Staff want to see the samples on every shelf of our freeze dryer while they dry. The shelves hang between two side members, which we'd like you to design.

Heights are from the underside of the rack's base plate. At -4, 12, 92, 172 and 252 mm, steel blocks 25 mm wide and 8 mm high meet your inner face, which is 102 mm from the rack's axis. At 366 mm a round handle bar, 25 mm across, joins the two members. Each of these has two M3 threads, 14 mm apart side by side; the screw heads are 1.7 mm high. Some labs will want to move shelves to other heights.

The rack stands on legs that reach down to -11.5 mm. Round it is a cover whose inside radius shrinks to 111 mm at the handle, and the rack may stand 1.5 mm off centre.

Lifted by its handle, the full rack weighs 81 N. Water and mild detergent only. 600 a year.

Clear acrylic keeps the side members from hiding the trays, and water with mild detergent doesn't harm it. Each is laser cut from 5 mm sheet, and its holes are drilled.

With 5 mm of thickness the screw heads end about 109 mm from the axis, so the rack clears a centred cover even when it stands 1.5 mm off centre.

The member is 25 mm wide, like the blocks, and its top is rounded to the handle's 12.5 mm radius, so no corner sticks out. It ends at -9.5 mm, 2 mm above the feet, and so carries no weight on its end.

Holes of 3.4 mm give the M3 screws some play. All keep 3.8 mm or more from the edges, because acrylic cracks from holes too near one. Seven spare pairs, between and above the levels, let a shelf be moved.

Lifting puts half the weight on each member: 41 N / (18.2 x 5 mm) = 0.45 MPa across a pair of holes.

The part in OpenSCAD (millimetres):

```openscad
// Upright.

$fn = 96;

CLEAR_3 = 3.4;
LEVELS = 4;
LEVEL_PITCH = 80;
FIRST_LEVEL = 16;
SPARE_LEVELS = [25, 57, 114, 147, 204, 228, 285];
UPRIGHT_W = 25;
UPRIGHT_T = 5;
BLOCK = 8;
SCREW_SPAN = 14;
BAR_Z = 366;
SHELF_Z = [for (i = [0 : LEVELS - 1]) FIRST_LEVEL + LEVEL_PITCH * i];
BLOCK_Z = [for (z = concat([0], SHELF_Z)) z - BLOCK / 2];
BLOCK_HOLES = [for (z = concat(BLOCK_Z, [BAR_Z]), y = [-SCREW_SPAN / 2, SCREW_SPAN / 2]) [y, z]];
SPARE_HOLES = [for (z = SPARE_LEVELS, y = [-SCREW_SPAN / 2, SCREW_SPAN / 2]) [y, BLOCK_Z[1] + z]];

module upright() {
    linear_extrude(UPRIGHT_T)
        difference() {
            union() {
                translate([0, BAR_Z])
                    circle(d = UPRIGHT_W);
                translate([-UPRIGHT_W / 2, -BLOCK - 1.5])
                    square([UPRIGHT_W, BAR_Z + BLOCK + 1.5]);
            }
            for (p = concat(BLOCK_HOLES, SPARE_HOLES))
                translate(p)
                    circle(d = CLEAR_3);
        }
}

upright();
```
